This plate closes a robot's hull and carries its arm. Datum: hull centre, x forward.

- Hull rim: flat over 596 by 268 mm. M4 threads at y ±129, x −270 to 270 every 60; and x ±291, y −97.5 to 97.5 every 39.
- Rails above: M4 threads at y ±118, x −280, −222, −140, 2, 148, 280.
- Arm pedestal above: M5 threads at x −124, −67, 33, y ±68; also (−153, 0), (81, 0). A motor on a 40 by 96 bridge passes at (−87, 0), cables at (−12, 0).
- Control panel, 80 by 212 at x −232: M4 screws at x ±34 from its centre, y as above. Fittings hang within ±19 by ±93.
- Hatch, 104 by 156 at x 143: M4 screws at ±46, y 0, ±72.
- M16 sockets: (113.9, ±95.5).
- Units below: M3 screws at (76, 17), (76, 51), (±10, 62).

Arm moment 92 N m. Splashproof. Five yearly.

Everything here is an outline or a hole, so the deck is one flat piece of 4.76 mm 6061-T6 plate, laser cut. A jig places the small holes and threads. The plate covers the whole flat rim, 596 by 268 mm.

The arm's 92 N m, taken sideways between screw rows 136 mm apart, pulls one row with 676 N, about 225 N a screw. The screws pass through the deck into the pedestal, so this load does not hang on threads in the plate. The covers' M4 screws do thread into it, and 4.76 mm gives them more than one diameter.

The middle opening is 165 by 110 mm, which passes the 96 mm bridge and the cables. The panel's window is 54 by 196 mm. It clears the hanging fittings and leaves a sealing land of 13 mm at the sides and 8 mm at the ends. The hatch's window, 80 by 132 mm, leaves 12 mm all round.

CAD program (build123d, mm):

```python
"""Deck."""

import math
from functools import cache
from build123d import *

CLEAR = {3: 3.4, 4: 4.5, 5: 5.5, 6: 6.6, 8: 9}
PLATE = 4.76
HULL_W = 268
SIDE_T = 10
DECK_L = 596
DECK_XS, DECK_YS = [60 * k - 270 for k in range(10)], [39 * k - 97.5 for k in range(6)]
END_SCREW_X = 291
PANEL_X = -232
HATCH_X = 143
LEAD_AT = (-45, 168)
PLUG_L = 45
LEAD_RUN = 45
LEAD_R = 55
LEAD_TURN = 65
RAIL_Y = 118
REAR_RAIL_XS = (-280, -222, -140, 2)
FRONT_RAIL_XS = (148, 280)
TURRET_X = -12
PANEL_WINDOW = (54, 196, 6)
HATCH_WINDOW = (80, 132, 6)


def polar(r, angle, at=(0, 0)):
    return at[0] + r * math.cos(math.radians(angle)), at[1] + r * math.sin(math.radians(angle))


def grid(xs, ys):
    return [(x, y) for x in xs for y in ys]


def joined(bends):
    """A face from corners and three-point arcs, with straight lines between them."""
    edges = []
    for this, after in zip(bends, bends[1:] + bends[:1]):
        if len(this) == 3:
            edges.append(Edge.make_three_point_arc(*this))
        if (after[0] - this[-1]).length > 1e-6:
            edges.append(Edge.make_line(this[-1], after[0]))
    face = Face(Wire(edges))
    return face if face.normal_at().Z > 0 else -face


def contour(*points):
    """A polygon of (x, y), or (x, y, radius) where the corner is round."""
    spots, bends = [Vector(*p[:2]) for p in points], []
    for k, (p, spot) in enumerate(zip(points, spots)):
        if len(p) < 3 or not p[2]:
            bends.append([spot])
            continue
        a, b = (spots[k - 1] - spot).normalized(), (spots[(k + 1) % len(spots)] - spot).normalized()
        half = math.acos(a.dot(b)) / 2
        run, rise = p[2] / math.tan(half), p[2] / math.sin(half) - p[2]
        bends.append([spot + a * run, spot + (a + b).normalized() * rise, spot + b * run])
    return joined(bends)


def rect(x0, x1, y0, y1, r=0):
    return contour((x0, y0, r), (x1, y0, r), (x1, y1, r), (x0, y1, r))


def pad(w, h, r=0, at=(0, 0)):
    return rect(at[0] - w / 2, at[0] + w / 2, at[1] - h / 2, at[1] + h / 2, r)


def disc(d, at=(0, 0)):
    return Face(Wire.make_circle(d / 2, Plane((*at, 0))))


def raise_(faces, z0, z1, plane=Plane.XY, mode=Mode.ADD):
    """Extrudes a sketch from z0 to z1 above the plane."""
    faces = faces if isinstance(faces, list) else [faces]
    extrude([plane.offset(z0) * face for face in faces], z1 - z0, dir=plane.z_dir, mode=mode)


def pocket(faces, z0, z1, plane=Plane.XY):
    raise_(faces, z0, z1, plane, Mode.SUBTRACT)


def holes(points, d, z0, z1, plane=Plane.XY):
    pocket([disc(d, p) for p in points], min(z0, z1), max(z0, z1), plane)


SIDE_Y = (HULL_W - SIDE_T) / 2
DECK_SCREWS = grid(DECK_XS, (-SIDE_Y, SIDE_Y)) + grid((-END_SCREW_X, END_SCREW_X), DECK_YS)
PANEL_SCREWS, HATCH_SCREWS = grid((-34, 34), DECK_YS), grid((-46, 46), (-72, 0, 72))
RAIL_SCREWS = grid(REAR_RAIL_XS + FRONT_RAIL_XS, (-RAIL_Y, RAIL_Y))
LEAD_END = polar(LEAD_R, 90 - LEAD_TURN, (LEAD_AT[0] + PLUG_L + LEAD_RUN, LEAD_AT[1] - LEAD_R))
LEAD_SOCKET = polar(PLUG_L, -LEAD_TURN, LEAD_END)
PEDESTAL_SCREWS = grid((-112, -55, 45), (-68, 68)) + [(93, 0), (-141, 0)]
SERVO_SCREWS = [(-16, -10), (-16, 10)]
TURRET_SERVO = (0, 78)
SWITCH_AT = (34, -14)  # for another part; no hole in the deck uses it
ARM_SOCKET_AT, ARM_SOCKET = (76, 34), (22, 24, 20)  # under the deck, at the hatch's rear edge


def ears(size, at=(0, 0)):
    return [(at[0], at[1] + side * (size[1] / 2 + 5)) for side in (-1, 1)]


def shifted(points, x=0, y=0):
    return [(p[0] + x, p[1] + y) for p in points]


TURRET_SERVO_SCREWS, SWITCH_SCREWS = (shifted([(y, x) for x, y in SERVO_SCREWS], *at) for at in (TURRET_SERVO, SWITCH_AT))


@cache
def make_deck():
    with BuildPart() as p:
        raise_(pad(DECK_L, HULL_W, 3), 0, PLATE)
        pocket([pad(*PANEL_WINDOW, (PANEL_X, 0)), rect(-135, 30, -55, 55, 12), pad(*HATCH_WINDOW, (HATCH_X, 0))], 0, PLATE)
        holes(DECK_SCREWS + RAIL_SCREWS, CLEAR[4], 0, PLATE)
        holes(shifted(PEDESTAL_SCREWS, TURRET_X), CLEAR[5], 0, PLATE)
        holes(shifted(PANEL_SCREWS, PANEL_X) + shifted(HATCH_SCREWS, HATCH_X), 4, 0, PLATE)
        holes(grid([LEAD_SOCKET[0]], (-LEAD_SOCKET[1], LEAD_SOCKET[1])), 16, 0, PLATE)
        holes(ears(ARM_SOCKET, ARM_SOCKET_AT) + TURRET_SERVO_SCREWS, 3, 0, PLATE)
    return p.part


result = make_deck()
```
